We need a wheel that runs on the inside of a rubber track, 3,000 a year. Twenty of them carry an outdoor wheelchair through mud, water and frost at up to 160 rpm.

Work from the wheel's mid-plane. The belt's inner face runs 80 mm from the axle's centre. Two sealed 17 x 40 x 12 bearings sit with their outer faces 14 mm either side of the mid-plane. A loose steel spacer, 22 mm across and 4 mm long, stands between their inner rings and must stay central while the axle is pushed through. Towards the track's middle, guide horns on the belt pass 13.5 mm from the mid-plane and stand 20 mm tall; a frame plate lies at 19 mm. On the outer side, visible on the chair, a bar lies at 24 mm; four of the wheels next to the chair's body have a frame flange there instead, at 16 mm. If one wheel lands on a stone it may carry 1.5 kN.

At 3,000 a year a mould pays for itself. I choose PP-GF30: it is stiff and takes up no water, so the bearing seats stay tight in mud, where nylon would swell.

The tread is 25 wide and stops 11 inboard of the mid-plane, 2.5 short of the horns. A sunk web joins it to the hub. The outer face is smooth; behind it the wheel is cored to walls of about 4, which cool evenly, and eight ribs brace the web under a stone's load.

The hub is 28 wide. Its two seats are bored after moulding to 39.91, a press fit for the 40 bearings. A 4 mm rib between them holds the wheel both ways on its bearings, and its inner edge, 0.6 from the spacer all round, keeps that central for the axle.

The model, in FreeCAD:

```python
"""Road wheel."""

import math
import FreeCAD as App
import Part
from FreeCAD import Vector

WHEEL_R = 80
WHEEL_W = 28
WHEEL_WALL = 4
ROAD_WHEEL = (WHEEL_R, 25, 58, 34)
BEARING = (17, 40, 12)  # 6203-2RS, two to a wheel, either side of a rib
BEARING_SEAT = BEARING[1] - 0.09
BEARING_SPACER = (17.3, 22, WHEEL_W - 2 * BEARING[2])  # bore, outside, length


def closed(runs):
    """The face inside corners that are each one point or the three points of an arc."""
    edges = []
    for run, following in zip(runs, runs[1:] + runs[:1]):
        if len(run) == 3:
            edges.append(Part.Arc(*run).toShape())
        if (following[0] - run[-1]).Length > 1e-6:
            edges.append(Part.LineSegment(run[-1], following[0]).toShape())
    return Part.Face(Part.Wire(edges))


def outline(corners):
    """A polygon of corners (x, z) or (x, z, radius)."""
    points, runs = [Vector(c[0], 0, c[1]) for c in corners], []
    for k, (p, c) in enumerate(zip(points, corners)):
        if len(c) == 2:
            runs.append([p])
            continue
        a = (points[k - 1] - p).normalize()
        b = (points[(k + 1) % len(points)] - p).normalize()
        half = a.getAngle(b) / 2
        leg = c[2] / math.tan(half)
        middle = (a + b).normalize() * (c[2] / math.sin(half) - c[2])
        runs.append([p + a * leg, p + middle, p + b * leg])
    return closed(runs)


def ring(bore, d, length):
    return Part.makeCylinder(d / 2, length).cut(Part.makeCylinder(bore / 2, length))


def rectangle(x0, x1, width, z):
    y = width / 2
    return Part.makePolygon([Vector(x0, -y, z), Vector(x1, -y, z), Vector(x1, y, z), Vector(x0, y, z), Vector(x0, -y, z)])


def wheel(r, tread, rim, hub, bore):
    """A moulded wheel about z, its show face at +z: rim, sunk web and hub boss, cored and ribbed from behind. bore: the hub tube's section."""
    h, w = WHEEL_W / 2, WHEEL_WALL
    web = h - 9
    profile = outline([(r, h - tread), (r - 0.4, h, 3), (rim + 1, h, 1.5), (rim, web, 1.5), (hub + 2, web, 1.5), (hub, h, 2), *bore,
                       (hub - w, h - w, 0.8), (hub + 2 - w, web - w, 2), (rim + w, web - w, 2), (rim + w + 0.8, h - w, 1), (r - w - 0.4, h - w, 1), (r - w + 0.1, h - tread)])
    body = profile.revolve(Vector(0, 0, 0), Vector(0, 0, 1), 360)

    # ribs behind the web
    tube = bore[-1][0] - 2
    top, amount = h - 2, max(h - tread, -6) + 3 - h
    inset = abs(amount) * math.tan(math.radians(1))
    rib = Part.makeLoft([rectangle(tube, r - 2, 2.6, top),
                         rectangle(tube + inset, r - 2 - inset, 2.6 - 2 * inset, top + amount)], True, True)
    rib = rib.cut(ring(2 * hub - 3, 2 * rim + 5, WHEEL_W).translated(Vector(0, 0, web - 2)))
    ribs = [rib.rotated(Vector(0, 0, 0), Vector(0, 0, 1), 45 * k) for k in range(8)]
    return body.multiFuse(ribs).removeSplitter()


def bearing_hub():
    """Two seats for 6203 bearings; the rib between them holds the wheel both ways and keeps the spacer in the middle."""
    h, seat, rib = WHEEL_W / 2, BEARING_SEAT / 2, BEARING_SPACER[2] / 2
    half = [(seat + 0.6, h), (seat, h - 0.6), (seat, rib), (seat - 3, rib), (seat - 3.5, rib - 0.8), (BEARING_SPACER[1] / 2 + 0.6, rib - 0.8)]
    return [*half, *[(r, -z) for r, z in reversed(half)], (seat + 3.8, -h), (seat + 4.3, h - WHEEL_WALL)]


result = wheel(*ROAD_WHEEL, bearing_hub())
Part.show(result)
```
